A ball screw lifts the load of a warehouse robot by pulling, and its bearing housing must swing a little as the lever it pulls moves round. The swing axis is the datum, with the screw running forward from it. Two chassis lugs stand 33.2 each side, with 12 mm bushes centred 38 out. The bearing pair is 32 mm outside and 20 long, its front face 26 ahead. A reducer with a 40 mm pilot, 3 high, and four M5 threads on a 52 mm circle meets the housing 12 behind. An 8 mm rubber stop ring sits on the housing's front face; the nut block normally comes to 43.4 ahead, and must meet the ring 2.4 further on. The unit goes in through an opening 70 wide and 87 high. The pull is 2.2 kN, or 4.8 at the drive's peak. Make 400 a year.

One block of 6061-T6, 64 x 52 x 45, holds bearings, reducer and swing pins. It leaves 1.2 to each lug and passes the opening.

The screw pulls forward, so the bearings go in from behind against a solid lip, 7 thick with a 24 mm hole. The bearing's outer ring touches the lip only outside a 26 mm circle, so the lip sees 4,800 / 273 mm² = 18 MPa. The 40.05 register and the 32 bearing seat are bored from the same side in one set-up, so reducer and screw line up. The reducer's four screws come from the front, with sunk heads.

Each side has a 12 mm seat, 9 deep, for a separate hardened pin. An M4 thread in its floor only keeps the pin in. The pin's load acts outside the seat and tries to lever it out. Seat and pin each lose 0.5 to a chamfer, so 8 mm of the seat bears: about 101 MPa on the seat's edge at 2.2 kN, and 221 at the peak, still below the alloy's 240 yield. This is the housing's most stressed place.

The model, in CadQuery:

```python
"""Thrust housing. The ball screw runs along +z; the trunnions lie on x."""

import cadquery as cq

FIT = 0.05
LEAD_IN = 0.5
CLEAR = {3: 3.4, 4: 4.5, 5: 5.5, 6: 6.6, 8: 9}  # ISO 273, medium
REDUCER_PILOT = 40
REDUCER_CIRCLE = 52
TRUNNION_D = 12
TRUNNION_SEAT = 9
THRUST_D = 32
THRUST_W = 10
THRUST_Z = 6
THRUST_BOX = (64, 52)
THRUST_R = 5
THRUST_SPAN = (-12, 33)
PILOT_H = 3


def trunnion_seats(body):
    """A bored seat in each side of the open part, with a thread in its floor."""
    return (
        body.faces(">X").workplane(origin=(0, 0, 0))
        .cboreHole(4, TRUNNION_D, TRUNNION_SEAT)
        .faces("<X").workplane(origin=(0, 0, 0))
        .hole(TRUNNION_D, TRUNNION_SEAT)
        .faces("<X or >X").edges("%CIRCLE").chamfer(LEAD_IN)
    )


THRUST_LIP, COUNTERBORE = 24, (9.5, 7)
THRUST_REGISTER, THRUST_SEAT = PILOT_H + 0.2, THRUST_Z + 2 * THRUST_W - THRUST_SPAN[0]  # depths

back, front = THRUST_SPAN
register, seat = back + THRUST_REGISTER, back + THRUST_SEAT
pilot_r, thrust_r, lip_r = (REDUCER_PILOT + FIT) / 2, THRUST_D / 2, THRUST_LIP / 2

bore = (
    cq.Workplane("XZ")
    .polyline([
        (0, back),
        (pilot_r + LEAD_IN, back),
        (pilot_r, back + LEAD_IN),
        (pilot_r, register),
        (thrust_r + LEAD_IN, register),
        (thrust_r, register + LEAD_IN),
        (thrust_r, seat),
        (lip_r, seat),
        (lip_r, front),
        (0, front),
    ])
    .close()
    .revolve(360, (0, 0), (0, 1))
)

housing = (
    cq.Workplane("XY").workplane(offset=back)
    .rect(*THRUST_BOX)
    .extrude(front - back)
    .edges("|Z").fillet(THRUST_R)
    .faces(">Z").workplane(origin=(0, 0, 0))
    .polarArray(REDUCER_CIRCLE / 2, 45, 360, 4)
    .cboreHole(CLEAR[5], *COUNTERBORE)
    .cut(bore)
)

result = trunnion_seats(housing)
```
